Design the core of a radial magnetic bearing that must pull a pump shaft in four directions, 90° apart. On the shaft is a laminated ring 48 mm across, turning at 25,000 rpm, and the working gap is 0.4 mm. The static load is 98 N with the pump on its side, and control needs half as much again. Each pole's coil gives 280 ampere-turns at 2 A. The core sits in a 100 mm bore of an aluminium column, in a length of 20 mm, and must stay put when the column warms by more than 80 K: a 4 mm pin enters it 2.5 mm deep at half height, 22.5° from one pull direction. Yearly need: 3,000.

Fast changing currents would drive eddy currents in solid iron, so the core is a 20 mm stack of stamped and bonded M270-35A sheets.

Eight poles form a pair for each direction. Each is 14 mm wide. At 280 ampere-turns the 0.4 mm gap holds 0.88 T, so a pole pulls 86 N and a pair 2 x 86 x cos 22.5° = 159 N, against 147 needed. The ring behind the poles is 8 mm deep. Even if all of a pole's flux crosses to one neighbour, it sees 0.88 x 14 / 8 = 1.5 T, still short of saturation. About 5 mm stays open between the pole tips for winding.

The outside is ground to 100.09 mm for a shrink fit, and the bore to 48.8 mm. Since the aluminium outgrows that fit when hot, a 4.2 mm hole takes the pin. It lies behind a pole, where the iron is deepest.

The model, in OpenSCAD:

```openscad
// Radial core.

$fn = 360;

MAGNET_GAP = 0.4;
CORE_FIT = 0.045;
CORE_R = 50;
TARGET_R = 24;
CORE_H = 20;
POLE_W = 14;
BACK_R = 42;
PIN_A = 22.5;
PIN_D = 4;
PIN_IN = 2.5;
eps = 0.01;

// Blind hole down from z = 0, with a drill point
module drill(d, depth, angle = 140) {
    r = d / 2;
    rotate_extrude()
        polygon([[0, -depth - r / tan(angle / 2)], [r, -depth], [r, eps], [0, eps]]);
}

module core_profile() {
    difference() {
        union() {
            difference() {
                circle(CORE_R + CORE_FIT);
                circle(BACK_R);
            }
            for (i = [0:7])
                rotate(22.5 + i * 45)
                    translate([33, 0])
                        square([22, POLE_W], center = true);
        }
        circle(TARGET_R + MAGNET_GAP);
    }
}

difference() {
    linear_extrude(CORE_H)
        core_profile();
    rotate([0, 0, PIN_A])
        translate([CORE_R + CORE_FIT, 0, CORE_H / 2])
            rotate([0, 90, 0])
                drill(PIN_D + 0.2, PIN_IN + 0.5, angle = 118);
}
```
